Back half of a toy robot's hollow chest; 100,000 a year, indoors. Datum: floor under the robot's middle, y backward, z up; the seam is y = 0.

- Front half: 5.2 mm screw bosses end at x ±26, z 151.5, y -12 and x ±42.5, z 116, y -10. Its 0.8 mm tongue, 1 mm under the skin, stands 1.2 mm past the seam at z 84 to 118 and 153 to 158.5.
- Neck, on the z axis: 29.8 mm spigot; 34 mm flange below it, top at z 162.4, with 8 mm wide lugs at its left and right, to radius 20.5. Stop it at 45 degrees.
- Arms, axis y 0, z 139: 16.8 mm spigots; 21 mm flanges, outer faces at x ±50. A 1.5 mm rubber ring round each spigot, the neck's too, is squeezed 0.3 mm in its socket and holds the pose. An 8 mm wide lug, which points 45 degrees forward of straight down when the arm hangs, reaches radius 14.5. Stop them 45 degrees back and 135 forward, against 3.9 N m.
- Waist collar: 60 mm wide, back at y 23.5, wider flange from z 81. Two screw ears, rear faces at x ±13, y 22.5, z 87.6.
- Circuit board: back at y 19, holes at x ±26, z 100 and 138. Its charging socket (6 mm nose, x 0, z 109.3) ends at y 32.1; a 3 mm lamp sits at x 10.
- No screws visible from the front.

Everything this half holds can be reached along y, so I mould it in ABS with a plain two-plate tool: 2 mm walls, with bosses and ribs drafted from the seam. Under the raised panel on the back the wall is 3.5 mm as drawn, and under the yoke over the shoulders 3.1 mm, which take 3 and 2.4 times as long to cool and may sink. Before the tool is made, core both out to 2 mm from inside, stopping 2 mm short of their edges and no higher than the roof at z 162.6 that holds the neck's flange; about 3 mm stays round the neck, and may still sink.

The four closing screws enter from behind through 5.1 mm wells with 1.6 mm floors. Their tubes run past the seam to meet the front's bosses. Half holes of radius 15.1 and 8.6 take the neck and arms, and the floor of the shell hooks under the waist flange. Two bosses behind the ears tie the torso down.

For each arm, two ribs stand 11.9 to 14.3 mm above and below the axis. The lug meets them end-on, so the 3.9 N m becomes 300 N along the rib instead of bending it; at about 35 MPa that is still close to what ABS bears.

The charging socket looks out through a recess in the back. Its nose sits 0.7 mm deep in the wall, which takes sideways knocks from the plug off the solder joints.

CAD program (FreeCAD, mm):

```python
"""Torso rear."""

import math
import FreeCAD as App
import Part
from FreeCAD import Vector

LEFT, RIGHT = 1, -1  # the robot's own sides, along x
WALL = 2.0  # shells
RIB = 1.2
DRAFT = 1.0  # shells
PIN_DRAFT = 0.6  # bosses, wells and ribs
PLAY = 0.2  # between mouldings
TONGUE_IN = 1.0
TONGUE_H = 1.2
SHELL_PILOT = 2.15
SHELL_CLEAR = 2.8
SHELL_BOSS = 5.2
BOARD_PILOT = 1.65
BOARD_BOSS = 4.2
WELL_D, WELL_FLOOR = 5.1, 1.6
WELL_TUBE = WELL_D + 2 * RIB
TORSO = ((78.8, 36.8, 30, 2.1), (85.5, 41.2, 33, 2.2), (104, 49, 37, 2.4), (126, 54, 39, 2.45), (146, 53.2, 38.5, 2.5),
         (156, 53, 34.3, 2.3), (162.3, 44, 27.5, 2.2), (164.8, 25, 19, 2.1), (165.2, 10, 10, 2))  # height, half width, depth, fullness
NECK_Z = 167.4
NECK_SEAT_R = 18.5
NECK_SOCKET_R = 15.1
NECK_FLANGE_R = 17.0
NECK_ROOF = 162.6
NECK_FLANGE_T = 3.2
NECK_LUG_R = 20.5
NECK_LUG_W = 8.0
NECK_RANGE = 45
SHOULDER_Z = 139.0
SHOULDER_SOCKET_R = 8.6
SHOULDER_FLANGE_T = 4.6
SHOULDER_PAD = 50.2
SHOULDER_LUG_W = 8.0
STOP_RIB = (11.9, 14.3)
LEAD_IN = 0.5  # on the seam edges of the sockets, for the rings
RAISED = 1.1  # the yoke
YOKE = ((46, 164, 0), (46, 160, 0), (40.5, 159.7, 16), (29, 158.4, 27), (14, 158, 31), (0, 158, 32))
PANEL_W, PANEL_H, PANEL_Z, PANEL_R, PANEL_RAISED = 74.0, 24.0, 128.3, 8.0, 1.5
PORT_W, PORT_Z, PORT_H, PORT_Y = 38.0, 109.3, 10.5, 33.4
JACK_HOLE, LAMP_HOLE, LAMP_X = 4.6, 3.6, 10.0
JACK_NOSE, JACK_SEAT = 6.0, 0.8  # the socket's nose, and how deep the wall takes it
TORSO_SCREWS = ((26, 151.5, -12), (-26, 151.5, -12), (42.5, 116, -10), (-42.5, 116, -10))  # x, z, y
MAIN_Y = 19.0
MAIN_Z = 119.0
MAIN_HOLES = (26, 19)
WAIST = (30.0, 15.5)  # the waist collar: half width and depth
TORSO_EAR = (13.0, 87.6, 20.5)
SKIRT_Y = 8.0  # the waist collar's own seam


def tan(angle):
    return math.tan(math.radians(angle))


def polar(r, angle):
    return r * math.cos(math.radians(angle)), r * math.sin(math.radians(angle))


def polygon(points):
    """A closed wire through these corners."""
    points = [Vector(*p) for p in points]
    return Part.makePolygon(points + points[:1])


def spline(points, even=False):
    """A curve through the points, with its parameters spaced evenly or by distance."""
    options = {"Parameters": [float(k) for k in range(len(points))]} if even else {}
    curve = Part.BSplineCurve()
    curve.interpolate(Points=points, **options)
    return curve.toShape()


def line(p, q):
    return Part.LineSegment(p, q).toShape()


def fin(xs, ys, zs, along="y", draft=PIN_DRAFT):
    """A rib or pocket between these limits, which grows by its draft from the first limit along that axis to the second."""
    limits, k = [xs, ys, zs], "xyz".index(along)
    (u0, u1), (v0, v1) = (sorted(pair) for i, pair in enumerate(limits) if i != k)
    ends = []
    for at in limits[k]:
        g = abs(at - limits[k][0]) * tan(draft)
        corners = [[u0 - g, v0 - g], [u1 + g, v0 - g], [u1 + g, v1 + g], [u0 - g, v1 + g]]
        ends.append(polygon([(*c[:k], at, *c[k:]) for c in corners]))
    return Part.makeLoft(ends, True, True)


def brick(xs, ys, zs):
    low, high = zip(*(sorted(pair) for pair in (xs, ys, zs)))
    return Part.makeBox(*(b - a for a, b in zip(low, high)), Vector(*low))


def turned(profile, at=Vector(0, 0, 0), way=Vector(0, 0, 1)):
    """A profile of (radius, height) revolved about the axis that leaves this point this way."""
    face = Part.Face(polygon([(0, -r, h) for r, h in profile]))
    solid = face.revolve(Vector(0, 0, 0), Vector(0, 0, 1), 360)
    solid.Placement = App.Placement(at, App.Rotation(Vector(0, 0, 1), way))
    return solid


def blend(rows, t):
    """The row at t (0 to 1) on the cubic B-spline that has these control rows."""
    spans = len(rows) - 3
    knots = [0, 0, 0, *(k / spans for k in range(spans + 1)), 1, 1, 1]
    k = min(int(t * spans), spans - 1)
    near = list(rows[k:k + 4])
    for level in (1, 2, 3):
        for j in range(3, level - 1, -1):
            f = (t - knots[j + k]) / (knots[j + k + 4 - level] - knots[j + k])
            near[j] = [p + (q - p) * f for p, q in zip(near[j - 1], near[j])]
    return near[3]


def ring(rows, t, inset=0.0):
    """Height, half width, depth, fullness and slope of a half body's section at t, inset under its skin."""
    z, a, d, n = blend(rows, t)
    dz, da, dd, _ = (q - p for p, q in zip(blend(rows, max(t - 0.002, 0)), blend(rows, min(t + 0.002, 1))))
    height = (z - rows[0][0]) / (rows[-1][0] - rows[0][0])
    top, d = z + inset * dd / math.hypot(dd, dz), d - inset * dz / math.hypot(dd, dz)
    z, a = z + inset * da / math.hypot(da, dz), a - inset * dz / math.hypot(da, dz)
    return z, a, d, n, (top - z) / d + tan(DRAFT) * (1 - 2 * height)


def outline(z, a, d, n, slope):
    """One section of a half body. It leans in from the seam by the draft, and runs on a little past the seam."""
    points = []
    for k in range(-2, 19):
        c, s = polar(1, k * 180 / 16)
        r = (abs(c) ** n + abs(s) ** n) ** (-1 / n)
        y = d * s * r
        points.append(Vector(c * r * (a - y * tan(DRAFT)), y, z + slope * y))
    return Part.Wire([spline(points, even=True), line(points[-1], points[0])])


def body(rows, inset=0.0):
    """The rear of a sculpted body, lofted through its rows."""
    count = 30
    fine = [k / 400 for k in range(401)]
    profile = [ring(rows, t, inset)[:3] for t in fine]
    run = [0]
    for p, q in zip(profile, profile[1:]):
        run.append(run[-1] + math.dist(p, q))
    steps = []
    for k in range(count):  # evenly along the skin
        reach = run[-1] * k / (count - 1) - 1e-9
        steps.append(fine[min(sum(length <= reach for length in run), 400)])
    return Part.makeLoft([outline(*ring(rows, t, inset)) for t in steps], True, False, False, 8)


def drum(z0, z1, a, d, n):
    """A plain half collar of one section, drafted on its ends too."""
    return Part.makeLoft([outline(z0, a, d, n, tan(DRAFT)), outline(z1, a, d, n, -tan(DRAFT))], True, True)


def rebate(rows, spans):
    """The rebate for a tongue: a strip along the seam, between two insets and within spans of height."""
    def within(inset):
        edge = [Vector(a, 0, z) for z, a, *_ in (ring(rows, k / 40, inset) for k in range(41))]
        other = [Vector(-p.x, p.y, p.z) for p in edge]
        return Part.Face(Part.Wire([spline(edge), line(edge[-1], other[-1]), spline(other), line(other[0], edge[0])]))

    face = within(TONGUE_IN - 0.1).cut(within(WALL + 0.6)).Faces[0]
    strip = face.extrude(Vector(0, TONGUE_H + PLAY, 0))
    return [s for z0, z1 in spans for s in strip.common(brick((-99, 99), (-9, 9), (z0 - 0.5, z1 + 0.5))).Solids]


def boss(x, z, y, d=SHELL_BOSS):
    """A boss that ends at y and runs to the wall."""
    return Part.makeCone(d / 2, d / 2 + 70 * tan(PIN_DRAFT), 70, Vector(x, y, z), Vector(0, 1, 0))


def pilot(at, depth, d=SHELL_PILOT, draft=PIN_DRAFT):
    """The hole for a self-tapping screw, with its lead-in."""
    return turned([(0, -0.3), (d / 2 + 0.3, -0.3), (d / 2 + 0.3, 0), (d / 2, 0.3), (d / 2 - (depth - 0.3) * tan(draft), depth), (0, depth)], at, Vector(0, 1, 0))


def well(x, z, y):
    """The well of a rear screw whose tube ends at y, with the hole in its floor."""
    far = 70
    return turned([(0, -0.3), (SHELL_CLEAR / 2, -0.3), (SHELL_CLEAR / 2, WELL_FLOOR), (WELL_D / 2, WELL_FLOOR), (WELL_D / 2 + far * tan(PIN_DRAFT), far), (0, far)],
                  Vector(x, y, z), Vector(0, 1, 0))


def well_tubes(screws):
    """The wells' tubes, which stand out past the seam and end inside the wall."""
    limit = body(TORSO, WALL / 2)
    return [boss(x, z, y, WELL_TUBE).common(limit) for x, z, y in screws]


def lead_in(r, placement, span):
    """Eases the seam edges of a socket of radius r. placement: z along the socket, x along the seam."""
    reach = math.sqrt(r * LEAD_IN)
    corners = [(r + LEAD_IN, 0), (r - LEAD_IN, reach), (LEAD_IN - r, reach), (-r - LEAD_IN, 0), (LEAD_IN - r, -reach), (r - LEAD_IN, -reach)]
    solid = Part.Face(polygon([(x, y, span[0]) for x, y in corners])).extrude(Vector(0, 0, span[1] - span[0]))
    solid.Placement = placement
    return solid


def stop_corner(r):
    """The point r out along the leading face of a neck lug, at the end of its travel."""
    (x, y), (u, v) = polar(r, NECK_RANGE), polar(NECK_LUG_W / 2 + 0.02, NECK_RANGE + 90)
    return x + u, y + v


TORSO_LIP = ((84, SHOULDER_Z - 21), (SHOULDER_Z + 14, 158.5))


def raised_field(edge, apex_z):
    """The yoke: a layer on the skin, whose edge is bevelled toward a point far outside."""
    apex, ends = Vector(0, 170, apex_z), []
    for y in (-8, 55):
        points = [apex + (Vector(x, py, z) - apex) * ((y - apex.y) / (py - apex.y)) for x, z, py in (*edge, *((-x, z, py) for x, z, py in edge[-2::-1]))]
        corners = [points[-1], Vector(points[-1].x, y, 200), Vector(points[0].x, y, 200), points[0]]
        ends.append(Part.Wire([spline(points, even=True), *(line(p, q) for p, q in zip(corners, corners[1:]))]))
    field = Part.makeLoft(ends, True, True).common(brick((-99, 99), (-99, 99), (85, 190)))
    return body(TORSO, -RAISED).common(field)


def torso_sockets():
    """The half holes for neck, arms and waist."""
    a, back = WAIST
    r = NECK_SOCKET_R
    neck_hole = turned([(0, 158), (NECK_FLANGE_R + 0.4, 158), (NECK_FLANGE_R + 0.4, NECK_ROOF - 0.15), (r, NECK_ROOF - 0.05), (r, 170), (0, 170)])
    arms = [Part.makeCylinder(SHOULDER_SOCKET_R, 56 - (SHOULDER_PAD - 1), Vector(hand * (SHOULDER_PAD - 1), 0, SHOULDER_Z), Vector(hand, 0, 0)) for hand in (LEFT, RIGHT)]
    waist = drum(76, 83, a + 1.3, back + SKIRT_Y + PLAY, 3.0)
    eased = [lead_in(r, App.Placement(), (NECK_ROOF - 1, 170))]
    for hand in (LEFT, RIGHT):
        placement = App.Placement(Vector(0, 0, SHOULDER_Z), App.Rotation(Vector(0, 1, 0), hand * 90))
        eased.append(lead_in(SHOULDER_SOCKET_R, placement, (SHOULDER_PAD - 1, 56)))
    return [neck_hole, *arms, *eased, waist]


def torso_fittings():
    """Deck, roof and shoulder pads, and the ribs that stop neck and arms"""
    far = 60
    parts = [fin((-60, 60), (-1, far), (70, TORSO[0][0] + WALL - 0.02), draft=DRAFT), fin((-60, 60), (-1, far), (NECK_ROOF, 175), draft=DRAFT)]
    (x0, y0), (x1, y1) = stop_corner(NECK_FLANGE_R + 0.4), stop_corner(NECK_LUG_R - 0.3)
    for hand in (LEFT, RIGHT):
        plan = polygon([(hand * x, y, 150) for x, y in ((x0, y0), (x1, y1), (x1 + 0.5, 55), (x0 - 0.5, 55))])
        parts.append(Part.Face(plan).extrude(Vector(0, 0, 19)).common(fin((-60, 60), (y0 - 1, far), (NECK_ROOF - NECK_FLANGE_T - 0.1, 170))))
        parts.append(fin((hand * SHOULDER_PAD, hand * 60), (-1, far), (100, 160)))
        parts += [fin((hand * (SHOULDER_PAD - SHOULDER_FLANGE_T - 0.1), hand * 60), (SHOULDER_LUG_W / 2 + 0.02, far), [SHOULDER_Z + way * z for z in STOP_RIB]) for way in (-1, 1)]
    return parts


def neck_seat():
    return turned([(NECK_SOCKET_R - 1, NECK_Z - 3.2), (NECK_SEAT_R, NECK_Z - 3.2), (NECK_SEAT_R, NECK_Z - 0.2), (NECK_SOCKET_R - 1, NECK_Z - 0.05)])


def port(grow=0.0):
    """The recess for the charging socket and its lamp."""
    ends = []
    for y, wider, lower in ((PORT_Y - grow, 0, 0), (PORT_Y + 8, 0.6, 7.5)):
        w, h = PORT_W / 2 + wider + grow, PORT_H / 2 + wider + grow
        ends.append(polygon([(x, y, PORT_Z + z) for x, z in ((-w, -h - lower), (w, -h - lower), (w, h), (-w, h))]))
    recess = Part.makeLoft(ends, True, True)
    return recess.makeFillet(1 + grow, [edge for edge in recess.Edges if edge.BoundBox.YLength > 1])


def rounded_rectangle(w, h, r, y, z):
    """A wire across the robot at y, centred at height z."""
    arcs = []
    for k, (u, v) in enumerate(((1, 1), (-1, 1), (-1, -1), (1, -1))):
        centre = Vector(u * (w / 2 - r), y, z + v * (h / 2 - r))
        points = []
        for angle in (0, 45, 90):
            dx, dz = polar(r, 90 * k + angle)
            points.append(centre + Vector(dx, 0, dz))
        arcs.append(points)
    edges = []
    for k, points in enumerate(arcs):
        edges += [Part.Arc(*points).toShape(), line(points[-1], arcs[(k + 1) % 4][0])]
    return Part.Wire(edges)


def main_holes():
    return [(u * MAIN_HOLES[0], v * MAIN_HOLES[1]) for u in (-1, 1) for v in (-1, 1)]


def ear_screws():
    """x, z and the y of the ear's front face, for the screws that fix the torso to the waist collar."""
    x, z, y = TORSO_EAR
    return [(hand * x, z, y) for hand in (LEFT, RIGHT)]


room = body(TORSO, WALL)
room = room.cut(torso_fittings())
room = room.cut([boss(x, MAIN_Z + z, MAIN_Y, BOARD_BOSS) for x, z in main_holes()])
room = room.cut([boss(x, z, y + WALL) for x, z, y in ear_screws()])
room = room.cut(port(WALL))

taper = 20 * tan(9)
panel = Part.makeLoft([rounded_rectangle(PANEL_W + 4 - 2 * g, PANEL_H + 4 - 2 * g, PANEL_R + 2 - g, y, PANEL_Z) for y, g in ((24, 0), (44, taper))], True, True)
panel = panel.common(body(TORSO, -PANEL_RAISED))

torso = body(TORSO)
torso = torso.fuse([raised_field(YOKE, 200), panel])
torso = torso.fuse(neck_seat())
torso = torso.common(brick((-99, 99), (0, 99), (0, 200)))
torso = torso.cut([room, port()])
torso = torso.cut([*torso_sockets(), *rebate(TORSO, TORSO_LIP)])
torso = torso.fuse(well_tubes(TORSO_SCREWS))
torso = torso.cut([well(x, z, y) for x, z, y in TORSO_SCREWS])
torso = torso.cut([Part.makeCylinder(d / 2, 4, Vector(x, PORT_Y - 3, PORT_Z), Vector(0, 1, 0)) for x, d in ((0, JACK_HOLE), (LAMP_X, LAMP_HOLE))])
torso = torso.cut([pilot(Vector(x, MAIN_Y, MAIN_Z + z), 6.5 if z < 0 else 12, BOARD_PILOT) for x, z in main_holes()])
torso = torso.cut([pilot(Vector(x, y + WALL, z), 7) for x, z, y in ear_screws()])
torso = torso.cut(pilot(Vector(0, PORT_Y - WALL, PORT_Z), JACK_SEAT, JACK_NOSE + PLAY))

result = torso.removeSplitter()
Part.show(result)
```
